Children fly this 24 g toy quadcopter into walls. At each corner something must meet a flat wall before the propeller does.

Datum: the motor's axis and the body's seam plane, x pointing outward along the diagonal.
- The propeller sweeps 39 mm across; its lowest edge is 8 mm above the seam.
- The motor pod is 8.4 mm across. Its two halves close on pockets at +62° and -62° from x, centred near the seam: 3.3 mm wide inside, 2.0 mm at the neck, 2.6 mm high. The 6 mm motor can lies behind them.
- Just below the seam, 0.2 mm wires run round the can within a 6.7 mm circle; don't pinch them.
- Lead the blade tips by at least 5 mm.
- The product falls from 1.5 m, 0.35 J, and may land on one corner.
- 800,000 a year, no slides in the mould, no screws or glue.

Only the outward side can meet a wall, so a bow on two struts is enough. It is moulded in an impact copolymer of PP, which lets it bend and spring back from light knocks.

It does not spring back from the full fall on one corner. This grade, with a strength of about 25 MPa and a stiffness of 1200 MPa, stores at most 25² / (2 x 1200) = 0.26 mJ/mm³ before it yields, so the guard's 190 mm³ hold 0.05 J at the very best, of 0.35 J. The guard then folds, stays bent and can let the floor reach the blades. More plastic is no cure: it would take 1,350 mm³, or 1.2 g a guard, even if all of it worked equally hard, and several times that in bending. That is why the PP is an impact copolymer, which folds rather than snaps. The leaflet's writer is asked to say that a guard left with less than 5 mm of lead is bent back or changed before the next flight, and that changing it is an adult's job, since the body must be opened. None of this keeps the floor off the blades in that fall; whether to accept it is for the lead engineer to decide.

The bow spans about 34 mm. Its outer edge is 26.7 mm from the axis, 7.2 mm beyond the blade tips. It lies 3.1 mm above the seam, well under the blades.

Each strut is an oval, 1.35 mm wide and 2.4 mm high at the pod, turning to 1.9 x 1.3 mm at the bow.

The struts end in dovetail pegs, 3.2 mm wide inside and 1.9 mm at the neck, with 0.05 mm of play a side. A small ridge on top is crushed when the pod closes and takes up the rattle. The pegs are hollowed to bear on the can in a crash, and cut back below the seam to clear the wires.

The mould's parting line rises along the struts, so no slide is needed.

The model, in CadQuery:

```python
"""Guard. A bow on two rising struts, in a pod's frame. Impact copolymer of PP, which folds rather than snaps."""

import math
import cadquery as cq

MOTOR_D = 6
POD_D = 8.4
GUTTER_D = 6.7
BOW_ROWS = [(0, 25.75, 1.9, 1.6), (5.6, 25.3, 1.75, 1.65), (11.2, 23.9, 1.45, 1.85), (16.8, 21.4, 1, 2.1)]  # across, out, width, height
BOW_Z, BOW_TIP_CUT = 3.1, 35
STRUT_ANGLE, STRUT_END = 62, (23.5, 12.25)  # where it leaves the pod, and where it meets the bow
STRUT_ROWS = [(0, 1.35, 2.4), (1, 1.9, 1.3)]  # share of its length, width, height
PEG_ROWS = [(2.2, 1.6), (3.2, 1.6), (3.8, 0.95), (4.7, 0.95)]  # from the motor's axis, half width
PEG_H, PEG_DRAFT, PEG_LEAD_IN, PEG_PLAY = 2.5, 2, 0.2, 0.05
PEG_RIDGE_W = 0.6
PEG_RIDGE_H = 0.14


def lean(degrees):
    return math.tan(math.radians(degrees))


STRUT_ROOT = cq.Vector(
    POD_D / 2 * math.cos(math.radians(STRUT_ANGLE)), POD_D / 2 * math.sin(math.radians(STRUT_ANGLE)), 0
)


def dovetail(high):
    """Half of a guard's peg, from the seam up; x points away from the motor."""
    outline = [(x, -y) for x, y in PEG_ROWS] + PEG_ROWS[::-1]
    return cq.Workplane("XY").polyline(outline).close().extrude(high, taper=PEG_DRAFT)


def strut_section(share, w, h):
    disc = cq.Face.makeFromWires(cq.Wire.makeCircle(0.5, cq.Vector(0, 0, 0), cq.Vector(0, 0, 1)))
    oval = disc.transformGeometry(cq.Matrix([[w, 0, 0, 0], [0, h, 0, 0], [0, 0, 1, 0]]))
    plane = cq.Plane(origin=STRUT_ROOT + way * share, xDir=cq.Vector(-way.y, way.x, 0), normal=way)
    return oval.outerWire().moved(cq.Location(plane))


def bow_section(across, out, w, h):
    plane = cq.Plane(origin=(out, across, BOW_Z), xDir=(0, 0, 1), normal=(0, 1, 0))
    return cq.Workplane(plane).ellipse(h / 2, w / 2).val()


way = cq.Vector(*STRUT_END, BOW_Z) - STRUT_ROOT

ridge = (
    cq.Workplane("YZ")
    .workplane(offset=MOTOR_D / 2 - 0.1)
    .polyline([(-PEG_RIDGE_W / 2, PEG_H / 2), (PEG_RIDGE_W / 2, PEG_H / 2), (0, PEG_H / 2 + PEG_RIDGE_H)])
    .close()
    .extrude((POD_D - MOTOR_D) / 2 + 0.1)
)
peg = (
    dovetail(PEG_H / 2)
    .faces(">Z")
    .edges()
    .chamfer(PEG_LEAD_IN)
    .mirror("XY", union=True)
    .union(ridge)
    .cut(cq.Workplane("XY").cylinder(2 * PEG_H, MOTOR_D / 2 + PEG_PLAY))  # bears on the motor
    .cut(cq.Workplane("XY").circle(GUTTER_D / 2).extrude(-PEG_H))  # roofs the gutter
)

strut = (
    cq.Workplane(obj=cq.Solid.makeLoft([strut_section(*row) for row in STRUT_ROWS]))
    .cut(cq.Workplane("XY").cylinder(2 * PEG_H, POD_D / 2 + 0.1))
    .union(peg.rotate((0, 0, 0), (0, 0, 1), STRUT_ANGLE))
)

bow_rows = [(-row[0], *row[1:]) for row in BOW_ROWS[:0:-1]] + BOW_ROWS
bow = cq.Workplane(obj=cq.Solid.makeLoft([bow_section(*row) for row in bow_rows]))

tip, reach = BOW_ROWS[-1][0] + 0.1, BOW_ROWS[0][1]
tip_cut = (  # the tips are cut back underneath
    cq.Workplane("YZ")
    .polyline([(tip, BOW_Z), (tip - BOW_Z * lean(BOW_TIP_CUT), 0), (tip, 0)])
    .close()
    .extrude(reach)
)
guard = bow.cut(tip_cut).cut(tip_cut.mirror("XZ")).union(strut).union(strut.mirror("XZ"))

result = guard
```
